M8 bolts clamp right across hollow steel tubes in a table that the buyer assembles. Without help the thin walls cave in and the joint works loose. We need something inside to take the clamp force.

In every joint the tubing is 50.8 mm thick from outer face to outer face, either one tube or two side by side. The walls are 1.6 to 3 mm. The bolt clamps with 8 kN. Its head and nut have flanges 17.9 mm wide or more, which must still bear on the tube, directly or through a fitting. In 40 of the joints a steel fitting 5 or 6 mm thick lies between tube and nut. Its bolt hole is round, 9 mm, but in the eight joints of the rail brackets it is a slot 9 mm wide and 12 mm long. The tubes are closed in by other parts, so the piece has to go in from outside, through the bolt's own hole. That hole may be opened up to 13 mm.

There are 44 such joints in a table, so 13,200 a year.

A plain sleeve round the bolt is enough: 12 mm outside, 9 mm bore, sawn from cold-drawn, stress-relieved E355 tube (E355+SR), tumbled and zinc plated. At this number a part with two cuts and no machining keeps the cost down.

It slides in through a 12.2 mm hole, and the bolt's flange still overlaps the tube by nearly 3 mm all round.

The length is 50.2 mm, 0.6 mm less than the joint. The bolt first draws the walls in by that much, so they are gripped, and then comes tight on the sleeve, which stops them going further. A sleeve as long as the joint could leave the tube loose under the flanges.

The section is 49.5 mm², so 8 kN gives 162 MPa against a yield of 450. Full torque on a grade 10.9 M8 bolt, about 25 kN, gives 505 MPa and would exceed that, so the assembly sheet must state the torque.

The eight rail bracket joints decide the steel. Their slots let the brackets be set up or down to the rail, but leave only 22.5 mm² of the sleeve's end covered, so 8 kN gives 356 MPa there. With the bolt's play in bracket and sleeve all taken up sideways, 20.8 mm² is covered and bears 385 MPa. An end of S235 would yield at 235; E355+SR holds up to 450. The bracket's S355 plate bears this too, as the steel round so narrow a patch holds it in. The sleeve's end reaches its yield at 9.4 kN, so the stated torque matters most at these joints. All 44 sleeves are of the same tube, so that none can be mixed up.

CAD program (build123d, mm):

```python
"""Crush sleeve."""

from build123d import *

BEAM_W = 50.8
CRUSH_SLEEVE = (12, 9, BEAM_W - 0.6)  # of E355+SR tube, as a slotted bracket covers less than half of its end


def outline(corners, holes=(), plane=Plane.XY):
    """A polygon with rounded corners, less round holes (x, y, d) and slots along x (x, y, d, play)."""
    with BuildSketch() as sketch:
        Polygon(*[c[:2] for c in corners], align=None)
        for x, y, radius in (c for c in corners if len(c) == 3):
            fillet(sketch.vertices().sort_by_distance((x, y, 0))[0], radius)
        for x, y, d, *play in holes:
            with Locations((x, y)):
                if any(play):
                    SlotCenterToCenter(play[0], d, mode=Mode.SUBTRACT)
                else:
                    Circle(d / 2, mode=Mode.SUBTRACT)
    return plane * sketch.sketch


def turned(profile):
    """A piece revolved about z from corners (r, z)."""
    with BuildPart() as piece:
        revolve(outline(profile, plane=Plane.XZ), Axis.Z)
    return piece.part


def sleeve(outside, bore, length):
    return turned([(bore / 2, 0), (outside / 2, 0), (outside / 2, length), (bore / 2, length)])


result = sleeve(*CRUSH_SLEEVE)
```
